Design the hood that holds the camera and the aerial mast of a small racing quadcopter. Datum: centre of the deck it stands on, nose toward -y, z up.

- M2 cap screws stand 18.03 mm out on both axes, in 3 mm tubes ending at z = 1.5 (sides) and 2.5 (nose, tail). Their heads hold the hood down against soft grommets, which press the deck up with 9 N at each screw.
- The camera hangs from a barrel, 5 mm across and 6 mm long, along x at y = 2, z = 18.5. An M2 screw with a 4.5 mm washer clamps each end with 80 N.
- Lens axis 9.8 mm below the barrel, lens face 8.6 mm ahead; hood 12 mm across, body 14 mm square from 9 mm behind the face, 14 mm long overall. Tilt 20 to 30 degrees up, with stops, set from outside.
- Mast, in TPU: 3.6 mm spigot, 4.4 mm long, with a snap barb, rising rearward at 45 degrees. A 2.4 mm aerial plug passes first.
- 45 mm propellers turn about (±28.3, ±28.3).
- A video transmitter, 14 mm wide and 3.4 mm high with its plug, its corners rounded to 0.8 mm, lies on the deck under the hood from y = 3.5 to 12.5.
- 20 N down on the roof; crashes.
- 500 a year.

Camera, mast and four feet in one shell, at 500 a year, suit a print. It is PETG, standing on its feet, with supports under roof and arches.

Four legs sweep up to a roof pitched at 10 degrees, with flanks and roof about 1.3 mm thick and thicker walls low down at nose and tail. The feet end flush with the tubes, at 1.5 and 2.5 mm, so the heads seat on both. The feet keep to the axes, between the propellers.

Two cheeks 1.3 mm thick stand 6.1 mm apart. That leaves the barrel 0.05 mm at each end, so 80 N closes the gap without splitting a cheek along its layers. A web ties each cheek to roof and flank. The tilt holes are drilled after printing, and the washer seats are open at the sides for a key.

An opening with a rounded lower edge surrounds the lens, and the canopy stops the camera at 17 and 34 degrees.

The mast's socket is 6 mm outside with a 3.6 mm bore. A 3.2 mm way below passes the plug, and a window in its upper side catches the barb.

The model, in build123d:

```python
"""Canopy. Heights are measured from the frame's top face, 8.5 mm below the deck's top, where the brief has z = 0."""

from math import cos, radians, sin, sqrt
from build123d import *

STACK = 25.5
STACK_TURN = 45
STACK_R = STACK / sqrt(2)
CORNER_R = 3
CORE = STACK + 2 * CORNER_R
M2_PRINT_D = 2.3
SPACER_HOLE_D = 3.2
CAP_HEAD_D = 3.8
DECK_H = 6.5
DECK_T = 2
DECK_TOP = DECK_H + DECK_T
CAMERA_TILT, TILT_RANGE = 20, (-3, 14)  # degrees up, and the travel from there: the lens's opening stops it at the low end, flats inside the front wall at the high end
PIVOT_Y, PIVOT_H = 2, 27
PIVOT_BACK, PIVOT_UP = 8.6, 9.8  # from the centre of the lens's face to the tilt axis
NECK_END = 9
CAMERA_W, CAMERA_L = 14, 14
BARREL_D, BARREL_W, BARREL_PLAY = 5, 6, 0.05  # at each end: a push fit, which the screws close without cracking the cheeks
WAY_IN = (3.4, -1.9)  # y, z from the tilt axis: the camera's barrel comes straight up to here, and then forward and up to its axis
WASHER_D = 4.5
CHEEK_T, CHEEK_R = 1.3, 2.5
CHEEK_ROOT = [(-3.4, 0), (-3.4, 3), (3.8, 3), (3.8, 1), (2.5, 0)]  # ties each cheek to the roof and the flank: y, z from the tilt axis
CHEEK_GAP = BARREL_W + 2 * BARREL_PLAY
CHEEK_X = CHEEK_GAP / 2 + CHEEK_T
WALL = 1.3
FOOT_T, FOOT_BOSS_D = 1.2, 5.6
RAIL_W = 2  # ties the rear foot to the side feet
SIDE_FOOT_TOP, END_FOOT_TOP = 10, 11
CANOPY = [  # height; nose y; wing y, halfway out; rim x, y; shoulder x, y; tail y; walls as they lie in that level: at the nose, the flanks and the tail
    (DECK_TOP, -17, -9.8, 16.2, -5.2, 15.4, 3, 17.4, 3.4, 3, 3),
    (10.5, -14.6, -9.4, 14.2, -5.5, 13, 4.2, 16.6, 3.2, 2.1, 2.3),
    (13, -12.4, -9.1, 12.6, -5.6, 10.6, 5.6, 15.7, 2.8, 1.6, 2.4),
    (16.5, -10.5, -8.7, 10.9, -5.4, 8.2, 7.2, 14.4, 2, 1.5, 2.8),
    (20.5, -8.9, -7.8, 9.4, -5.1, 6.3, 8, 12.7, 1.4, 1.4, 2.5),
    (24.5, -7.3, -6.7, 8.1, -4.9, 5, 8.2, 10.8, 1.4, 1.4, 1.9),
    (28, -6, -5.6, 7, -4.6, 4.4, 6.8, 8.6, 1.4, 1.4, 1.8),
    (32, -4.6, -4.3, 5.6, -3.6, 3.4, 3.2, 4.6, 1.4, 1.4, 1.4)]
BROW = [(-7.6, 26), (-3.2, 29.8)]  # y, height
ROOF_PITCH = 10
ROOF_VENT = [(0, 5), (-2.1, 1.2), (2.1, 1.2)]  # across, and back from the brow
ROOF_RIB = [(0, 6.8), (0, 5.6), (3, 1.4), (4, 2), (1.2, 6.8)]
RIB_H, BEAD_D = 0.4, 1.1
BEAD_SINK, BEAD_STEPS = 0.1, 12
BEAD_TOP = [(6, -2.8, 29.6), (5, 0.4, 30.3), (3.7, 3.4, 30.8)]
LENS_OPENING = [(0, -6.9), (4.6, -5), (7.5, 0), (6.2, 7.2), (0, 10.2)]  # across, and up from the lens's axis
FRONT_ARCH = [(13.4, DECK_TOP - 0.3), (10.4, 10.6), (6.4, 12.3), (4, 12.4), (2.7, 11.5), (2.3, 10.2)]  # x, height
SIDE_WINDOW_FRONT, SIDE_WINDOW_TOP, SIDE_WINDOW_R = -1.7, 24.7, 1.5
SPINE = [(2.3, DECK_H), (2.3, 12), (3.4, SIDE_WINDOW_TOP - 1), (4.4, SIDE_WINDOW_TOP)]  # the rear leg: x, height
SIDE_FOOT = [(16.6, -5.6), (13.2, -5.6), (13.2, SIDE_WINDOW_FRONT - 0.2), (15.4, -1), (17.4, 3.6), (19.2, 3)]
GUSSET = [(13.2, DECK_TOP), (18, DECK_TOP), (18, END_FOOT_TOP), (11.4, 13.4)]  # from each flank down to its foot: x, height
GUSSET_Y, GUSSET_W = -3.2, 2
MAST_Y, MAST_H, MAST_RISE = 5.4, 28.4, 45
SOCKET_D, SOCKET_FLOOR, SOCKET_END, SOCKET_SLOT, SOCKET_RIM = 6, 1.6, 6, 2, 0.6
SOCKET_BORE = 3.6
SOCKET_WAY = 3.2
SOCKET_WINDOW_AT, SOCKET_WINDOW_L = 2.6, 3.6  # in the socket's upper side
ON_BASE = (Align.CENTER, Align.CENTER, Align.MIN)
HANGING = (Align.CENTER, Align.CENTER, Align.MAX)


def polar(r, angle):
    return r * cos(radians(angle)), r * sin(radians(angle))


def mirrored(half):
    """A whole outline from its half at +x."""
    return [*half, *[(-x, y) for x, y in reversed(half) if x]]


CAMERA_PLACE = Pos(0, PIVOT_Y, PIVOT_H) * Rot(-CAMERA_TILT, 0, 0)
LENS_PLANE = Plane((0, -PIVOT_BACK, -PIVOT_UP), x_dir=(-1, 0, 0), z_dir=(0, 1, 0))
MAST_PLACE = Pos(0, MAST_Y, MAST_H) * Rot(MAST_RISE - 90, 0, 0)
MAST_AXIS = Axis.Z.located(MAST_PLACE)
ROOF_PLANE = Plane(Pos(0, *BROW[1]) * Rot(ROOF_PITCH, 0, 0))


def canopy_level(row, hollow):
    """One level of the canopy: a bowed front, two straight flanks and a bowed back."""
    h, nose, wing, rim_x, rim_y, shoulder_x, shoulder_y, tail, *walls = row
    ahead, t, back = walls if hollow else (0, 0, 0)
    rim, shoulder = (rim_x - 1.15 * t, rim_y + 0.6 * t), (shoulder_x - 0.9 * t, shoulder_y + 0.5 * t - back)
    front = [(0, nose + ahead), (rim[0] / 2, wing + 0.8 * ahead), rim]
    with BuildSketch(Plane.XY.offset(h)) as level:
        with BuildLine():
            Spline(*[(-x, y) for x, y in front[:0:-1]], *front)
            Line(rim, shoulder)
            ThreePointArc(shoulder, (0, tail - back), (-shoulder[0], shoulder[1]))
            Line((-shoulder[0], shoulder[1]), (-rim[0], rim[1]))
        make_face()
    return level.sketch


def canopy_body(hollow):
    """The canopy's outer shape, or the room inside it, closed by the brow and the roof."""
    levels = [canopy_level(row, hollow) for row in CANOPY]
    drop = WALL if hollow else 0
    far = ROOF_PLANE.from_local_coords((0, 30, 0))
    with BuildPart() as body:
        loft(levels)
        with BuildSketch(Plane.YZ):
            Polygon(*[(y + 0.4 * drop, h - drop) for y, h in (*BROW, (far.Y, far.Z))], (far.Y, 45), (-20, 45), (-20, BROW[0][1] - drop), align=None)
        extrude(amount=CORE, both=True, mode=Mode.SUBTRACT)
    return body.part


outside, room = canopy_body(False), canopy_body(True)
pivot = Plane((0, PIVOT_Y, PIVOT_H), x_dir=(0, 1, 0), z_dir=(1, 0, 0))
socket_window = Plane(MAST_PLACE * Pos(0, 0, SOCKET_WINDOW_AT) * Rot(90, 0, 0))
with BuildPart() as cheek_root:
    with BuildSketch(pivot.offset(CHEEK_GAP / 2)):
        Polygon(*CHEEK_ROOT, align=None)
    extrude(amount=CORE, dir=(1, 0, 0))
    add(outside, mode=Mode.INTERSECT)
with BuildPart() as canopy:
    add(outside)
    with Locations(MAST_PLACE * Pos(0, 0, -1)):
        Cylinder(SOCKET_D / 2, SOCKET_END + 1, align=ON_BASE)
    chamfer(canopy.faces().filter_by(GeomType.PLANE).sort_by(MAST_AXIS)[-1].edges(), 0.5)
    with BuildSketch(socket_window):  # a raised rim round the socket's window
        RectangleRounded(SOCKET_SLOT + 2 * SOCKET_RIM, SOCKET_WINDOW_L + 2 * SOCKET_RIM, 2 * SOCKET_RIM)
    extrude(amount=SOCKET_D / 2 + RIB_H / 2)
    add(room, mode=Mode.SUBTRACT)
    split(bisect_by=Plane.YZ)  # the left half is formed, and mirrored
    with BuildSketch(Plane.YZ):
        with Locations((SIDE_WINDOW_FRONT, SIDE_WINDOW_TOP)):
            RectangleRounded(MAST_Y - SIDE_WINDOW_FRONT, SIDE_WINDOW_TOP, SIDE_WINDOW_R, align=(Align.MIN, Align.MAX))
    extrude(amount=CORE, mode=Mode.SUBTRACT)
    with BuildSketch(Plane.XZ.offset(-PIVOT_Y)):
        Polygon(*SPINE, (CORE, SIDE_WINDOW_TOP), (CORE, DECK_H), align=None)
    extrude(amount=CORE, dir=(0, 1, 0), mode=Mode.SUBTRACT)
    with BuildSketch(Plane.XZ):
        with BuildLine():
            arch = Spline(*FRONT_ARCH)
            Polyline(arch @ 1, (FRONT_ARCH[-1][0], DECK_H), (FRONT_ARCH[0][0], DECK_H), arch @ 0)
        make_face()
    extrude(amount=CORE, dir=(0, -1, 0), mode=Mode.SUBTRACT)
    with BuildLine(mode=Mode.PRIVATE) as rim:  # a bead along the front edge
        Spline((SIDE_FOOT[0][0] - 0.8, SIDE_FOOT[0][1] + 0.7, DECK_TOP + BEAD_D * 0.6),
               *[(row[3] - BEAD_SINK, row[4] + BEAD_SINK, row[0]) for row in CANOPY[1:-1]], *BEAD_TOP)
    for k in range(BEAD_STEPS + 1):
        along = rim.line.edge() % (k / BEAD_STEPS)
        with BuildSketch(Plane(rim.line.edge() @ (k / BEAD_STEPS), x_dir=along.cross(Vector(1, 0, 0.6)), z_dir=along)):
            Circle(BEAD_D / 2)
    loft()
    with BuildSketch(Plane.XY.offset(DECK_TOP)) as foot:
        Polygon((STACK_R + CORNER_R * sqrt(2), 0), *SIDE_FOOT, align=None)
        fillet(foot.vertices().sort_by(Axis.X)[-1], CORNER_R)
        fillet(foot.vertices().group_by(Axis.Y)[0].sort_by(Axis.X)[-1], 2)
        with Locations(polar(CORE / 2 - RAIL_W / 2, STACK_TURN)):
            Rectangle(RAIL_W, STACK, rotation=STACK_TURN)
        with Locations((0, STACK_R)):
            Circle(CORNER_R)
        split(bisect_by=Plane.YZ)
    extrude(amount=FOOT_T, dir=(0, 0, 1))
    with Locations((STACK_R, 0, DECK_TOP)):
        Cylinder(FOOT_BOSS_D / 2, SIDE_FOOT_TOP - DECK_TOP, align=ON_BASE)
    with BuildSketch(Plane.XZ.offset(-GUSSET_Y)):
        Polygon(*GUSSET, align=None)
    extrude(amount=GUSSET_W / 2, both=True)
    add(cheek_root.part)
    mirror(about=Plane.YZ)
    with BuildSketch(Plane.XY.offset(DECK_TOP)):
        with Locations((0, 0.6 - STACK_R), (0, STACK_R - 0.6)):
            SlotCenterToCenter(1.2, FOOT_BOSS_D, rotation=90)
    extrude(amount=END_FOOT_TOP - DECK_TOP)
    with Locations((0, STACK_R, END_FOOT_TOP), (0, -STACK_R, END_FOOT_TOP)):
        Cylinder(CAP_HEAD_D / 2 + 0.2, 4, align=ON_BASE, mode=Mode.SUBTRACT)
    with Locations((0, 0, DECK_TOP)), PolarLocations(STACK_R, 4):
        Cylinder(SPACER_HOLE_D / 2, 8, mode=Mode.SUBTRACT)
    with BuildSketch(ROOF_PLANE.offset(-RIB_H)):
        Polygon(*ROOF_RIB, align=None)
        mirror(about=Plane.YZ)
    extrude(amount=2 * RIB_H, dir=ROOF_PLANE.z_dir)
    with BuildSketch(ROOF_PLANE) as vent:
        Polygon(*ROOF_VENT, align=None)
        fillet(vent.vertices(), 0.4)
    extrude(amount=2, both=True, mode=Mode.SUBTRACT)
    with BuildSketch(Plane(CAMERA_PLACE * LENS_PLANE.location).offset(NECK_END / 2)) as opening:
        Polygon(*mirrored(LENS_OPENING), align=None)
        fillet(opening.vertices().filter_by_position(Axis.Y, -10, 1), 3)
    extrude(amount=-NECK_END, mode=Mode.SUBTRACT)
    with BuildSketch(Plane(CAMERA_PLACE * Rot(-TILT_RANGE[1], 0, 0) * LENS_PLANE.location).offset(NECK_END)):  # room for the camera, and flats that stop its tilt
        Rectangle(CAMERA_W + 0.6, CAMERA_W)
    extrude(amount=CAMERA_L - NECK_END, mode=Mode.SUBTRACT)
    with Locations(pivot):  # cheeks of the tilt joint
        Cylinder(CHEEK_R, 2 * CHEEK_X)
        Cylinder(M2_PRINT_D / 2, CORE, mode=Mode.SUBTRACT)
    for side in (1, -1):
        with BuildSketch(pivot.offset(side * CHEEK_X)):  # seat of the washer, open to the side window
            SlotCenterPoint((0, -CHEEK_R / 2), (0, 0), WASHER_D + 0.2)
        extrude(amount=side * 4, mode=Mode.SUBTRACT)
    with BuildSketch(pivot):  # room for the camera's barrel, and its way in
        SlotCenterPoint((WAY_IN[0] / 2, WAY_IN[1] / 2), WAY_IN, BARREL_D + 0.6)
        SlotCenterPoint((WAY_IN[0], WAY_IN[1] - CHEEK_R), WAY_IN, BARREL_D + 0.6)
    extrude(amount=CHEEK_GAP / 2, both=True, mode=Mode.SUBTRACT)
    with Locations(MAST_PLACE * Pos(0, 0, SOCKET_FLOOR)):
        Cylinder(SOCKET_BORE / 2, SOCKET_END, align=ON_BASE, mode=Mode.SUBTRACT)
        Cylinder(SOCKET_WAY / 2, SOCKET_END, align=HANGING, mode=Mode.SUBTRACT)
    with BuildSketch(socket_window):
        RectangleRounded(SOCKET_SLOT, SOCKET_WINDOW_L, 0.6)
    extrude(amount=SOCKET_D, mode=Mode.SUBTRACT)

result = canopy.part
```
